A ride-on robot mower has two frame rails of 42.4 mm round tube. This cross member joins them under the driver's feet and carries floor panels and an electronics box.

Datum: midway between the rails, at the height of their axes; x forward.
- The rail axes run along x at 340 mm to each side. The member is welded to both.
- All panels lie on one plane, 20 mm above the datum.
- M6 screws come from above: at x = +18, 85, 185 and 280 mm to each side; at x = -15, 150 mm to each side. Nobody can reach a nut from below.
- Heat sinks hang behind x = -34. Cables pass 37 mm below the datum.
- A driver of 120 kg may step on hard: take 2.35 kN anywhere along it.
- Outdoors, wet. 200 a year.

The beam must span 680 mm, offer a flat top and hold eight screws with no access from below. A rectangular tube of 60 × 40 × 3 mm in S355 does this. Lying flat, its 40 mm height puts the top exactly 20 mm above the rail axes, and its 60 mm width takes in both screw rows.

With 2.35 kN in the middle, the moment is 2,350 × 680 / 4 = 400 Nm. The section with one screw hole has about 6,100 mm³, so it bears 66 MPa.

The tube is sawn and both ends are coped to the rail's 42.4 mm, so the weld runs round a close joint. The tube stops 9 mm short of each rail axis, which leaves a small land instead of a feather edge at top and bottom.

A 3 mm wall is too thin for M6 threads. The eight holes are therefore 9 mm, for blind rivet nuts set from above.

CAD program (FreeCAD, mm):

```python
"""Floor beam rear. The brief's datum lies at x = 460, y = 0, z = 474 here."""

import FreeCAD as App
import Part
from FreeCAD import Vector

RIGHT, LEFT = -1, 1
SIDES = (RIGHT, LEFT)
RIVET_NUT = {4: (6, 10), 5: (7, 11), 6: (9, 13), 8: (11, 16)}  # blind rivet nuts with a flush head: hole and length
NUT_HOLE = {d: hole for d, (hole, _) in RIVET_NUT.items()}
RAIL_D = 42.4
RAIL_Y = 340
RAIL_Z = 474
COPE_LAND = 9  # a coped tube ends this far short of the axis of the tube that it meets
FLOOR_BEAM_X, FLOOR_BEAM = (460, 820), (60, 40)
FLOOR_Z = RAIL_Z + FLOOR_BEAM[1] / 2
BEAM_WALL = 3
CONTROL_T = 3
FOOT_T = 3
TUNNEL_TOP = 535


def rod(start, end, d):
    axis = Vector(*end) - Vector(*start)
    return Part.makeCylinder(d / 2, axis.Length, Vector(*start), axis)


def bores(places, d, depth):
    """Holes down the z axis of each place."""
    return [Part.makeCylinder(d / 2, depth, p - Vector(0, 0, depth)) for p in places]


def rounded_bar(width, height, half, radius):
    bar = Part.makeBox(width, 2 * half, height, Vector(-width / 2, -half, -height / 2))
    return bar.makeFillet(radius, [e for e in bar.Edges if e.BoundBox.YLength > half])


def box_tube(size, half, wall=BEAM_WALL):
    """A rectangular tube along y."""
    outer = rounded_bar(size[0], size[1], half, 1.5 * wall)
    inner = rounded_bar(size[0] - 2 * wall, size[1] - 2 * wall, half, 0.5 * wall)
    return outer.cut(inner)


CONTROL_FLOOR = FLOOR_Z + CONTROL_T
CONTROL_SCREWS = [Vector(445, s * 150, CONTROL_FLOOR) for s in SIDES]
FOOT_SCREWS = [Vector(x, s * y, FLOOR_Z + FOOT_T) for s in SIDES for x, y in ((478, 185), (478, 280), (820, 185), (820, 280))]
TUNNEL_SCREWS = [Vector(x, s * 85, TUNNEL_TOP) for x in (478, 835) for s in SIDES]


def rail_room(y, z):
    return [rod((-400, s * y, z), (1000, s * y, z), RAIL_D) for s in SIDES]


x = FLOOR_BEAM_X[0]

beam = box_tube(FLOOR_BEAM, RAIL_Y - COPE_LAND).translated(Vector(x, 0, RAIL_Z))
beam = beam.cut(rail_room(RAIL_Y, RAIL_Z))
screws = [p for p in FOOT_SCREWS + TUNNEL_SCREWS + CONTROL_SCREWS if abs(p.x - x) < FLOOR_BEAM[0] / 2]
beam = beam.cut(bores([Vector(p.x, p.y, FLOOR_Z) for p in screws], NUT_HOLE[6], 5))

result = beam
Part.show(result)
```
